Three of a drone's six rotors turn clockwise, seen from above. Each has two of these blades, which fold back for transport and swing open by their own spin. 6,000 a year.

- Pivot: an upright steel bush, 9.95 mm across, 38 mm from the rotor's axis.
- The blade's root lies between two plastic washers, 22 mm across and 8 mm apart, and must swing at least 90° each way.
- The next rotor's axis is 814 mm away; keep 40 mm between tips.
- Each rotor lifts 69 N at 2,750 rpm for minutes and 147 N at 4,000 rpm for seconds, with no more than 6.5 N m.
- Rain, sun, spray, and now and then a leaf.
- Blades must match closely, since they are replaced in the field.

Matching blades in thousands call for moulding. PA6 with 30 % glass is stiff and tough, and a gate at the eye lays the fibres along the span.

The tip is 343 mm from the pivot, so the rotor measures 762 mm and leaves 52 mm to its neighbour. Seen from above, the chord is widest, 58 mm, at 100 mm from the pivot and falls to 17 mm at the tip. The pitch falls from 19° to 7.5°, about 11 inches a turn, and 6 % camber helps the lift.

The blade outside its eye weighs about 56 g, centred 182 mm from the rotor's axis. At 4,000 rpm it pulls with 1.8 kN. The eye is 25 mm across and 8 mm thick with a 10.2 mm hole; cored from both faces to a 4 mm web, it keeps 94 mm² and bears 19 MPa. The neck is nearly as wide. Lift bends it as well, which needs a fatigue test.

The model, in CadQuery:

```python
"""Blade CW. The origin is the pivot, at half the eye's thickness; the blade points along +X, the rotor's axis is at X = -38, and +Z is up."""

from math import radians, tan
import cadquery as cq

EYE_D = 25
EYE_T = 8
EYE_WEB = 4
EYE_CORE = (7.2, 9.8)
EYE_BLEND = 0.8
EYE_HOLE = 10.2
BLADE_ROWS = [(4, 11, -10.5, 3.6, 0, 0, 4.5, 0), (16, 12.5, -11, 3.8, 4, 0, 4.5, 0), (30, 18, -13, 4.6, 13, 0, 2.6, 3), (50, 24, -21, 4.8, 19, 0, 1.2, 6), (72, 28, -29, 4.4, 19, 0, 0.9, 6),
              (100, 29, -29, 4.2, 17.5, 0.5, 0.9, 6), (135, 28, -26.5, 3.9, 14.5, 1, 0.9, 6), (170, 26, -24, 3.6, 12.5, 1.5, 0.9, 6), (205, 23.5, -21, 3.3, 10.5, 2, 0.9, 6),
              (240, 20.5, -18, 3, 9.5, 3, 0.9, 6), (275, 17, -15, 2.6, 8.5, 3.5, 0.9, 6), (310, 13, -12, 2.3, 8, 4, 0.9, 6), (343, 8, -9, 2, 7.5, 5, 0.9, 6)]


def slope(height, angle):
    return height * tan(radians(angle))


def turned(points):
    """Revolves (radius, z) points about an upright axis."""
    return cq.Workplane("XZ").polyline(points).close().revolve(360, (0, 0, 0), (0, 1, 0))


def mean_line(row, t):
    """The middle of a blade's section, at the share t of its chord from the leading edge, which is raised."""
    span, lead, trail, _, pitch, rise, _, camber = row
    y = lead - t * (lead - trail)
    return cq.Vector(span, y, rise + slope(y, pitch) + 4 * camber / 100 * (lead - trail) * t * (1 - t))


def aerofoil(row):
    thick, edge, stations = row[3], row[6], (1, 0.8, 0.6, 0.42, 0.26, 0.13, 0.05, 0.012)

    def skin(t, side):
        half = thick * (1.485 * t**0.5 - 0.63 * t - 1.758 * t**2 + 1.422 * t**3 - 0.519 * t**4) + t * edge / 2
        return mean_line(row, t) + cq.Vector(0, 0, side * half)

    points = [*(skin(t, 1) for t in stations), mean_line(row, 0), *(skin(t, -1) for t in stations[::-1])]
    return cq.Wire.assembleEdges([cq.Edge.makeSpline(points, parameters=list(range(len(points)))), cq.Edge.makeLine(points[-1], points[0])])


def make_blade_ccw():
    """Its neck is nearly as wide as its eye and blends into it, and bears 20 MPa in hover and 37 at full throttle; the two of a rotor are paired by weight to 0.1 g."""
    inner, outer = EYE_CORE
    blade = cq.Workplane(obj=cq.Solid.makeLoft([aerofoil(row) for row in BLADE_ROWS]))
    eye = turned([(0, -EYE_T / 2), (EYE_D / 2 - 1, -EYE_T / 2), (EYE_D / 2, -1), (EYE_D / 2, 1), (EYE_D / 2 - 1, EYE_T / 2), (0, EYE_T / 2)])
    part = blade.union(eye)
    part = part.edges("%BSPLINE").filter(lambda e: e.Center().x < EYE_D / 2).fillet(EYE_BLEND)
    for side in (-1, 1):  # the eye is cored from both sides
        part = part.cut(turned([(inner, side * EYE_T / 2), (inner + 0.3, side * EYE_WEB / 2), (outer - 0.3, side * EYE_WEB / 2), (outer, side * EYE_T / 2)]))
    return part.cut(cq.Workplane("XY").circle(EYE_HOLE / 2).extrude(EYE_T, both=True))


result = make_blade_ccw().mirror("XZ")
```
